Grinding dust must stay out of an electrics compartment whose hatch is opened for service. The opening in the painted steel wall is 210 x 396 mm with 10 mm corners. A flat 2 mm sheet cover, 250 x 436 mm, closes it with ten M6 screws in two columns, 115 mm either side of the opening's middle, at heights of 0, 104 and 208 mm above and below it. The seal goes between wall and cover, should stay on the wall when the cover comes off, and must close under screws that a thin cover can bear. Forty are needed a year.

A thin cover bows between its screws, which are 104 mm apart at the sides and 230 mm at top and bottom, so the seal must be soft. Closed-cell foam, 3 mm thick, is squeezed by 1 mm. That third of its thickness is there to take up the bow and uneven paint without much force.

The gasket fills the whole 20 mm overlap, from the opening's edge to the cover's edge. The screws pass through the middle of that band in 6.6 mm holes, with about 7 mm of foam on either side, so dust cannot creep in round a screw.

It is cut in one piece, with no corner joints to leak. The foam is self-adhesive on the wall's side and stays there when the cover is lifted off. Laser cutting needs no die, which suits 40 a year.

CAD program (CadQuery, mm):

```python
"""Hatch gasket."""

import cadquery as cq

CLEAR = {4: 4.5, 6: 6.6, 8: 9, 10: 11, 12: 13.5, 16: 17.5}  # ISO 273, medium
HATCH_W = 210
HATCH_H = 396
HATCH_R = 10
HATCH_LAP = 20
HATCH_SCREWS = [(x * (HATCH_W + HATCH_LAP) / 2, z * (HATCH_H + HATCH_LAP) / 4) for x in (-1, 1) for z in (-2, -1, 0, 1, 2)]
GASKET_T = 3

opening = (
    cq.Workplane("XY")
    .rect(HATCH_W, HATCH_H)
    .extrude(GASKET_T)
    .edges("|Z")
    .fillet(HATCH_R)
)

gasket = (
    cq.Workplane("XY")
    .rect(HATCH_W + 2 * HATCH_LAP, HATCH_H + 2 * HATCH_LAP)
    .extrude(GASKET_T)
    .edges("|Z")
    .fillet(HATCH_R)
    .cut(opening)
    .faces(">Z")
    .workplane(origin=(0, 0, GASKET_T))
    .pushPoints(HATCH_SCREWS)
    .hole(CLEAR[6])
)

result = gasket
```
